Two outgoing cables, 40 mm apart along a tinned aluminium busbar of 50 × 10, end on this part, which passes 200 A to each of their lugs. Each lug's M10 bolt is tightened from the front to 28 N·m and runs through lug, part and bar into a nut in the bar's back; the cores' middles run 33.4 in front of the bar and 8.4 in front of their lugs' contact faces, and cores of other poles pass with their near sides 51 from the part's middle. Two 3 mm spring pins, 14 apart on the bar's middle line, stand 6 out of it and keep the part in place with both bolts out, while a short circuit pushes a lug along the bar with an estimated 1,800 N; we need 8,000 a year for indoor use.

What's wanted is a conducting spacer of 33.4 - 8.4 = 25 high. Square 25 bar in 6101-T6 gives that height without machining: both contact faces are faces of the stock, and the sawn ends touch nothing. It is the bar's own metal, so the two expand alike, and it is tinned for the joints.

One block 64 long serves both lugs. Two plain holes of 11, 40 apart, let each bolt clamp lug, post and bar with a single torque, and there is no aluminium thread to strip. Two blind holes of 3, 6 deep, take the pins.

The length also steadies it. A push of 1,800 N at 25 high tips it with 45 N·m. The bolts clamp with about 14 kN each, so the foot starts to lift only at 28,000 × 0.064 / 6 = 299 N·m. Passing cores stay 19 from its ends. With both ways loaded, 400 A crosses about 1,400 mm², or 0.3 A/mm².

CAD program (build123d, mm):

```python
"""Outgoing post. A twin: one seat for a cable from above, and one for a cable from below."""

from build123d import *

BAR_CORNER = 1
FEEDER, OUTGOING = 12, 10  # M12 at 45 N m and M10 at 28 N m, for DIN 46235 lugs with holes of 13 and 10.5
LANE = {FEEDER: 70, OUTGOING: 40}  # from cable to cable
WAY_LANES = {FEEDER: (0,), OUTGOING: (-0.5, 0.5)}  # one terminal for the feeder; one each for ways below and above
POST = {FEEDER: (40, 40, 30), OUTGOING: (64, 25, 25)}  # along, across and high; a post lifts its lugs clear of the next bar
DOWEL = 3
DOWEL_LENGTH = 12
DOWEL_PITCH = {FEEDER: 30, OUTGOING: 14}
DOWEL_DEEP = DOWEL_LENGTH / 2
CLEARANCE = {6: 6.6, 8: 9, 10: 11, 12: 13}  # ISO 273
EDGE_BREAK = 0.3  # at the mouths of holes and on turned edges
FLIP = Rot(180, 0, 0)


def mouths(part):
    """The edges of all holes through a flat piece."""
    return [edge for face in part.faces().filter_by(Plane.XY) for wire in face.inner_wires() for edge in wire.edges()]


size = OUTGOING

along, across, high = POST[size]
with BuildPart() as spacer:
    with BuildSketch(Plane.YZ):
        RectangleRounded(across, high, BAR_CORNER, align=(Align.CENTER, Align.MIN))
    extrude(amount=along / 2, both=True)
    with Locations(*((lane * LANE[size], 0) for lane in WAY_LANES[size])):
        Hole(CLEARANCE[size] / 2)
    chamfer(mouths(spacer.part), EDGE_BREAK)
    with Locations(FLIP), GridLocations(DOWEL_PITCH[size], 0, 2, 1):
        Hole(DOWEL / 2, DOWEL_DEEP)

result = spacer.part
```
